Design the hand lever of an over-centre latch on a glass jar. It pulls a clamp loop down over the lid's catch and must then stay shut by itself. Measure from its pivot axis, which is level and 56 mm in front of the jar's axis.

- Pivot: two fixed eyes of 2.5 mm wire, 3.0 mm inside, centred 8.25 mm either side of the middle.
- Clamp loop: 2.5 mm pins pointing inward from sides 14.25 mm off the middle. Its bar is 33.4 mm from the pins and, latched, seats 20.7 mm above the pivot and 0.5 mm toward the jar.
- Loop pull: 100 N latched, 155 N at the peak.
- Glass: the neck is round, 92.5 mm across, and its face is 9.8 mm behind the pivot in the middle; the shoulder swells to 4 mm behind it at 34 mm below.
- A finger must get behind the handle. A careless 80 N push must not bend it.
- Dishwasher use; 500,000 pieces a year.

The loop's pivot must pass behind the line from catch to lever pivot, so that the pull itself shuts the lever. I set it on a 14 mm crank, leaning 28 degrees toward the glass. Latched, that is 29 degrees past centre, and the pull acts 4.2 mm from the pivot until the coils rest on the neck.

The lever is one piece of 2.5 mm hard-drawn 304 wire, bent and coiled on a CNC former. A coil in each leg, 3.0 mm inside, is the bearing for the loop. Its 3 mm pitch lets the strands pass. The ends turn inward to enter the eyes from outside, with tips cocked by 25 degrees so that they stay in.

The legs narrow to a round tip 47 mm from the pivot, kicked outward for a finger. Just above it, a knee stands about 2 mm off the shoulder. A hard push springs the legs in until the knee lands there, which stops them bending much further.

The model, in CadQuery:

```python
"""Lever."""

from math import asin, cos, degrees, radians, sin, tan
import cadquery as cq

WIRE, BEND_R, SWEEP_R = 2.5, 2.75, 15
CRANK, CRANK_LEAN, ARM_Y = 14, 28, 11.25
COIL_PITCH, COIL_TURN, COIL_TAIL = 3, 320, 6.5
LEVER_TIP = (-4.3, 4.3, -43)  # from the lever's pivot
LEVER_KNEE = (1.5, 5.5, -34)
PIN_Y, TIP_L, TIP_COCK = 6.5, 2.5, 25  # the ends inside the eyes: short enough to be sprung in by hand
ARM_LEAN = CRANK_LEAN - degrees(asin(BEND_R / CRANK))  # the lever's arm is tangent to its coil


def way(angle):
    """Unit vector in the XZ plane, so many degrees from straight down toward +x."""
    return cq.Vector(sin(radians(angle)), 0, -cos(radians(angle)))


def other_side(point):
    return cq.Vector(point.x, -point.y, point.z)


def rounded_path(points, radius):
    """Edges of a polyline through the points, with its corners rounded."""
    edges, start = [], points[0]
    for before, corner, after in zip(points, points[1:], points[2:]):
        way_in, way_out = (corner - before).normalized(), (after - corner).normalized()
        setback = radius * tan(way_in.getAngle(way_out) / 2)
        arc_start, arc_end = corner - way_in * setback, corner + way_out * setback
        edges.append(cq.Edge.makeLine(start, arc_start))
        edges.append(cq.Edge.makeTangentArc(arc_start, way_in, arc_end))
        start = arc_end
    return edges + [cq.Edge.makeLine(start, points[-1])]


def pivot_end(y):
    """Corners of an end that runs inward along its pivot from y. The tip is cocked, so that it stays in its eye."""
    return [
        cq.Vector(0, PIN_Y - TIP_L * cos(radians(TIP_COCK)), TIP_L * sin(radians(TIP_COCK))),
        cq.Vector(0, PIN_Y, 0),
        cq.Vector(0, y, 0),
    ]


def lever_lines():
    """An arm with its pivot end, its coil, and the V between the two coils."""
    coil_plane = cq.Plane(way(CRANK_LEAN) * CRANK + cq.Vector(0, ARM_Y, 0), way(ARM_LEAN - 90), cq.Vector(0, -1, 0))
    coil = cq.Wire.makeHelix(COIL_PITCH, COIL_PITCH * COIL_TURN / 360, BEND_R).moved(coil_plane.location)
    arm = rounded_path(pivot_end(ARM_Y) + [coil.startPoint()], BEND_R)

    coil_end = coil.endPoint()
    knee, tip = cq.Vector(*LEVER_KNEE), cq.Vector(*LEVER_TIP)
    side = [coil_end, coil_end + way(ARM_LEAN + COIL_TURN) * COIL_TAIL, knee, tip]
    vee = (
        rounded_path(side, SWEEP_R)
        + [cq.Edge.makeTangentArc(tip, tip - knee, other_side(tip))]
        + rounded_path([other_side(point) for point in reversed(side)], SWEEP_R)
    )
    return cq.Wire.assembleEdges(arm), coil, cq.Wire.assembleEdges(vee)


def wire_along(path, start_way, is_frenet=False):
    return (
        cq.Workplane(cq.Plane(path.startPoint(), None, start_way))
        .circle(WIRE / 2)
        .sweep(path, isFrenet=is_frenet, transition="transformed")
    )


arm, coil, vee = lever_lines()
lever = (
    wire_along(arm, arm.tangentAt(0))
    .union(wire_along(coil, way(ARM_LEAN), is_frenet=True))
    .mirror("XZ", union=True)
    .union(wire_along(vee, vee.tangentAt(0)))
)

result = lever
```
